Support for the forward-looking camera in an underwater vehicle's bow. The camera is a plain cylinder, 101.6 mm in diameter, and weighs 3.5 kg. Its axis is level, 160 mm above the aluminium floor plate that carries the support.

A steel strap, 25.4 mm wide and 5 mm thick, comes over the top and holds the camera down. The strap's two feet have M8 clearance holes 78.8 mm either side of the axis; their undersides are 32.5 mm below the axis when the strap lies on the camera. The strap must grip before its feet touch anything.

Shocks reach 3 g. Keep within 110 mm of the axis sideways. Seawater to 3000 m. One on each vehicle, 20 a year.

At 3 g the camera pulls with only 3.5 × 9.81 × 3 = 103 N, so stiffness and simple making decide the shape. The stand is one upright slab of 25.4 mm 6061 plate, as wide as the strap, routed to outline. It welds to the aluminium floor, and being solid it has no hollow to crush.

The slab is 189.6 mm wide. Its upper edge is 33.5 mm below the camera's axis, 1 mm under the strap's feet, so tightening the screws pulls the strap onto the camera. A round seat of the camera's own diameter is cut into that edge and holds it over about 97 degrees.

Two M8 holes, 24 mm deep, are tapped down into the edge at ±78.8 mm.

The model, in CadQuery:

```python
"""Camera stand. The origin is on the camera's axis, which runs along z; y is up, and the floor is at y = -160."""

import cadquery as cq

SLAB = 25.4
CAMERA_D = 101.6
CAMERA_STAND = 160
STRAP_T = 5
STRAP_DROP = 30
STRAP_SCREW = 28
STRAP_FOOT = 44
STRAP_GAP = 1
CRADLE_TOP = -(STRAP_DROP + STRAP_T / 2 + STRAP_GAP)
SIDES = (-1, 1)


def cradle(d, rise, width=SLAB):
    half = d / 2 + STRAP_FOOT
    spots = [(s * (d / 2 + STRAP_SCREW), 0) for s in SIDES]
    block = (
        cq.Workplane("XY")
        .box(2 * half, rise + CRADLE_TOP, width)
        .translate((0, (CRADLE_TOP - rise) / 2, 0))
    )
    bore = cq.Workplane("XY").circle(d / 2).extrude(width, both=True)
    holes = (
        cq.Workplane("XZ", origin=(0, CRADLE_TOP, 0))
        .pushPoints(spots)
        .circle(8 / 2)
        .extrude(24)
    )
    return block.cut(bore).cut(holes)


result = cradle(CAMERA_D, CAMERA_STAND)
```
